This compound gear is the last but one in a servo's train and turns freely on a fixed, hardened 1.5 mm pin. Measure from its underside, which rests on the hub of another gear; a fixed boss sits at 9.0 mm.

It drives a 34-tooth output wheel, module 0.5, tip 17.6 mm, whose axis is 11.0 mm away and whose teeth span 0 to 5.9 mm, at 3.4 to 1. On the opposite side, 9.2 mm away, a 9-tooth pinion of module 0.5, tip 5.8 mm, drives it from 5.9 to 8.8 mm, at 3 to 1. At stall the output teeth push with 72 N and the driving pinion with about 30 N. Speed is up to 243 rpm, greased. Keep play low. 100,000 a year.

The ratios give a 10-tooth pinion below and a 27-tooth wheel above. The pinion runs 6.2 mm up, so it covers the output wheel's whole 5.9 mm face and lifts this gear's own wheel 0.3 mm clear of it. The wheel is 2.6 mm wide for its 30 N. The total of 8.8 mm leaves 0.2 mm of end float.

72 N on a small pinion is hard on plain nylon in the damp, so I use PA6-GF30. A positive profile shift thickens the pinion's teeth at the root. About 1.3 mm of material remains between tooth root and bore.

The bore is moulded at 1.54 mm to run directly on the pin, with a small lead-in at both ends. Both toothings and the bore's core pin lie in one mould half, so they stay concentric. Three gates on the flat top fill the gear evenly.

CAD program (build123d, mm):

```python
"""Third gear."""

from math import acos, cos, hypot, pi, radians, sin, sqrt, tan
from build123d import *

draft = 0.5
small_lead_in = 0.15
stages = [
    (0.3, 10, 50, 9.0, 0.5, 3.8, 15.3, 0.09),  # motor to gear 1
    (0.4, 9, 36, 9.2, 0.55, 4.65, 15.3, 0.08),  # gear 1 to gear 2
    (0.5, 9, 27, 9.2, 0.45, 5.8, 14.5, 0.06),  # gear 2 to gear 3
    (0.5, 10, 34, 11.0, 0.25, 6.25, 17.6, 0.05),  # gear 3 to output
]
pressure_angle = 20
tip_clearance = 0.3  # in modules
pin_bore = 1.54
wheel_gap = 0.3
output_face = 5.9
gear3_face = 2.6
gear3_h = output_face + wheel_gap + gear3_face


def post(d, z0, z1, at=(0, 0), taper=draft, mouth=0.0, tip=0.0, mode=Mode.ADD):
    """A round boss or bore, d across at z0 and narrowing toward z1; mouth flares it at z0, tip chamfers it at z1."""
    way, r0 = (1 if z1 > z0 else -1), d / 2
    r1 = r0 - abs(z1 - z0) * tan(radians(taper))
    start = [(r0 + mouth, z0), (r0, z0 + way * mouth)] if mouth else [(r0, z0)]
    end = [(r1, z1 - way * tip), (r1 - tip, z1)] if tip else [(r1, z1)]
    with BuildSketch(Plane((*at, 0), x_dir=(0, 1, 0), z_dir=(1, 0, 0))) as half:
        Polygon(*[(0, z0), *start, *end, (0, z1)][::way], align=None)
    revolve(half.sketch, Axis((*at, 0), (0, 0, 1)), mode=mode)


def bore(d, z0, z1, at=(0, 0), taper=0.0, mouth=0.0):
    post(d, z0, z1, at, taper, mouth, mode=Mode.SUBTRACT)


def polar(r, angle):
    return (r * cos(angle), r * sin(angle))


def involute(angle):
    return tan(angle) - angle


def wheel_shift(stage):
    """The profile shift with which a wheel meets its pinion at the stage's centre distance."""
    module, pinion, wheel, distance, shift, *_ = stage
    alpha = radians(pressure_angle)
    working = acos(module * (pinion + wheel) / 2 * cos(alpha) / distance)
    return (involute(working) - involute(alpha)) * (pinion + wheel) / (2 * tan(alpha)) - shift


def pinion_tip(stage):
    return stage[5] / 2


def wheel_tip(stage):
    return stage[6] / 2


def toothing(stage, teeth, shift, tip, mate_tip, z, first_tooth):
    """An involute outline at height z, each root one full round between its flanks; first_tooth is the angle of one tooth."""
    module, _, _, distance, *_, backlash = stage
    alpha, pitch = radians(pressure_angle), 2 * pi / teeth
    base, root = module * teeth / 2 * cos(alpha), distance - mate_tip - tip_clearance * module
    thickness = module * (pi / 2 + 2 * shift * tan(alpha)) - backlash / 2

    def half_angle(r):
        return thickness / (module * teeth) + involute(alpha) - involute(acos(min(1, base / r)))

    root_r = 0
    for _ in range(10):
        root_r = base * (pitch / 2 - half_angle(root + root_r))
    start = hypot(base, sqrt(max((root + root_r) ** 2 - base ** 2, root_r ** 2)) - root_r)
    flank = [(r, half_angle(r)) for r in (start + (tip - start) * (k / 4) ** 1.5 for k in range(5))]
    foot_half = flank[0][1]
    with BuildSketch(Plane.XY.offset(z)) as outline:
        with BuildLine():
            for k in range(teeth):
                a = radians(first_tooth) + k * pitch
                Spline([polar(r, a - half) for r, half in flank])
                ThreePointArc(polar(tip, a - flank[-1][1]), polar(tip, a), polar(tip, a + flank[-1][1]))
                Spline([polar(r, a + half) for r, half in flank[::-1]])
                ThreePointArc(polar(start, a + foot_half), polar(root, a + pitch / 2), polar(start, a + pitch - foot_half))
        make_face()
    return outline.sketch


def pinion_teeth(stage, z, toward):
    """A stage's pinion, with a tooth toward its wheel."""
    _, teeth, _, _, shift, *_ = stage
    return toothing(stage, teeth, shift, pinion_tip(stage), wheel_tip(stage), z, toward)


def wheel_teeth(stage, z, toward):
    """A stage's wheel, with a gap toward its pinion."""
    _, _, teeth, *_ = stage
    return toothing(stage, teeth, wheel_shift(stage), wheel_tip(stage), pinion_tip(stage), z, toward + 180 / teeth)


def pin_hole(z0, z1):
    """A gear's running bore, led in from both ends."""
    middle = (z0 + z1) / 2
    bore(pin_bore, z0, middle, mouth=small_lead_in)
    bore(pin_bore, z1, middle, mouth=small_lead_in)


with BuildPart() as gear:
    extrude(pinion_teeth(stages[3], 0, 0), amount=gear3_h - gear3_face)
    extrude(wheel_teeth(stages[2], gear3_h - gear3_face, 180), amount=gear3_face)
    pin_hole(0, gear3_h)

result = gear.part
```
